- What it does: swings the right elbow of a tool linkage on a rover's nose, driven by an upright 10 mm shaft.
- Datum: the shaft's axis at the arm's underside; x along the arm, y to the rear, z up.
- A separate cap on the -x side closes round the shaft, with two M3 screws at y ±8.3, z 8.
- Elbow: a 12 mm steel shoulder screw, upright, 82 mm from the shaft, fixed in this arm.
- The forearm turns on that screw below the arm. It is 26 mm wide, 30 round the elbow, and fills z -6 to 6; its bearing flange rises to 6.9.
- Folded, the forearm runs back toward the shaft's side, nearly parallel to x, and must pass in front of the arm.
- A fixed stop touches the arm's rear face 20 to 31 mm from the shaft.
- Load: 76 N rearward at the elbow, against the stop.
- Outdoors, dry and dusty. Quantity: one.

Arm and folded forearm share some height, so a straight link to the elbow would run into the forearm. I lead a straight bar, 24 mm wide and 16 high, out from the shaft and curl it forward to the elbow, which lies 27 degrees ahead of the bar at x 73, y -37. The folded forearm then passes 3 mm in front of the thick part.

Round the elbow only the top 8.7 mm remain. Their underside is at z 7.3, which leaves 0.4 mm over the forearm's flange.

Beside the stop, 76 N x about 48 mm = 3650 N mm bends the bar. Over 16 x 24² / 6 = 1536 mm³ that is 2.4 MPa, so printed PETG is enough. It prints upside down on its flat top.

The elbow hole is drilled to 12.1 mm after printing, to bond the screw in. The clamp face stops 0.5 mm short of the shaft's axis, so the cap can pull tight, and takes two threaded inserts.

CAD program (FreeCAD, mm):

```python
"""Right upper arm."""

import math

import FreeCAD as App
import Part
from FreeCAD import Vector

UP = Vector(0, 0, 1)
LEFT = Vector(-1, 0, 0)
SIDES = (-1, 1)
BEARING_BORE = 10
LEAD_IN = 0.4
GLUE_GAP = 0.1  # on the diameter of a bonded seat, which is drilled to size in the print
UPPER_ARM = 82
ARM_CROOK = 27  # the elbow lies so many degrees ahead of the arm's straight part
UPPER_T = 16
UPPER_W = 24
UPPER_BOSS_T = 8.7
UPPER_BOSS_R = 17.5
UPPER_SWEEP_R = 50
CLAMP_GAP = 1
CAP_SCREW_Y = 8.3
ELBOW_D = 12
ARM_ELBOW = App.Rotation(UP, -ARM_CROOK).multVec(Vector(UPPER_ARM, 0, 0))


def drill(shape, d, depth, points, way=UP):
    """Holes that go in from the points, on a face that looks along way."""
    for p in points:
        shape = shape.cut(Part.makeCylinder(d / 2, depth, p, -way))
    return shape


def lead_in(shape, d, points, way=UP, size=LEAD_IN):
    """A 45 degree chamfer in the mouths of holes."""
    for p in points:
        shape = shape.cut(Part.makeCone(d / 2 + size, d / 2 - 0.1, size + 0.1, p, -way))
    return shape


def make_right_upper_arm():
    """The shoulder's axis is the origin; the arm runs along +x and curls forward to the elbow."""
    half, start = UPPER_W / 2, CLAMP_GAP / 2
    outer, inner = ARM_ELBOW.x + UPPER_BOSS_R, ARM_ELBOW.x - UPPER_BOSS_R

    # The sweep leaves the straight part along +x and ends at the side of the boss
    drop = half - ARM_ELBOW.y
    sweep_r = (UPPER_SWEEP_R**2 + drop**2) / (2 * drop)
    turn = math.atan2(UPPER_SWEEP_R, sweep_r - drop)
    sweep_mid = Vector(
        outer - UPPER_SWEEP_R + sweep_r * math.sin(turn / 2),
        half - sweep_r + sweep_r * math.cos(turn / 2),
        0,
    )
    crook_mid = Vector(inner - 8 + 8 * math.sqrt(0.5), -half - 8 + 8 * math.sqrt(0.5), 0)

    a = Vector(inner - 8, -half, 0)
    b = Vector(start, -half, 0)
    c = Vector(start, half, 0)
    d = Vector(outer - UPPER_SWEEP_R, half, 0)
    e = Vector(outer, ARM_ELBOW.y, 0)
    f = Vector(inner, ARM_ELBOW.y, 0)
    g = Vector(inner, -half - 8, 0)
    profile = Part.Wire([
        Part.LineSegment(a, b).toShape(),
        Part.LineSegment(b, c).toShape(),
        Part.LineSegment(c, d).toShape(),
        Part.Arc(d, sweep_mid, e).toShape(),
        Part.Arc(e, Vector(ARM_ELBOW.x, ARM_ELBOW.y - UPPER_BOSS_R, 0), f).toShape(),
        Part.LineSegment(f, g).toShape(),
        Part.Arc(g, crook_mid, a).toShape(),
    ])
    arm = Part.Face(profile).extrude(UP * UPPER_T)

    rim = [e for e in arm.Edges if e.CenterOfMass.z > UPPER_T - 0.01 and e.CenterOfMass.x > 1]
    arm = arm.makeChamfer(1.2, rim)

    arm = arm.cut(Part.makeBox(
        4 * UPPER_ARM, UPPER_ARM, UPPER_T - UPPER_BOSS_T,
        Vector(-2 * UPPER_ARM, -half - 7 - UPPER_ARM, 0),
    ))
    elbow = Vector(ARM_ELBOW.x, ARM_ELBOW.y, UPPER_T)
    arm = drill(arm, BEARING_BORE, UPPER_T, [Vector(0, 0, UPPER_T)])
    arm = drill(arm, ELBOW_D + GLUE_GAP, UPPER_T, [elbow])
    arm = lead_in(arm, ELBOW_D + GLUE_GAP, [elbow])
    arm = drill(arm, 4, 9, [Vector(start, s * CAP_SCREW_Y, UPPER_T / 2) for s in SIDES], LEFT)
    return arm.removeSplitter()


result = make_right_upper_arm()
Part.show(result)
```
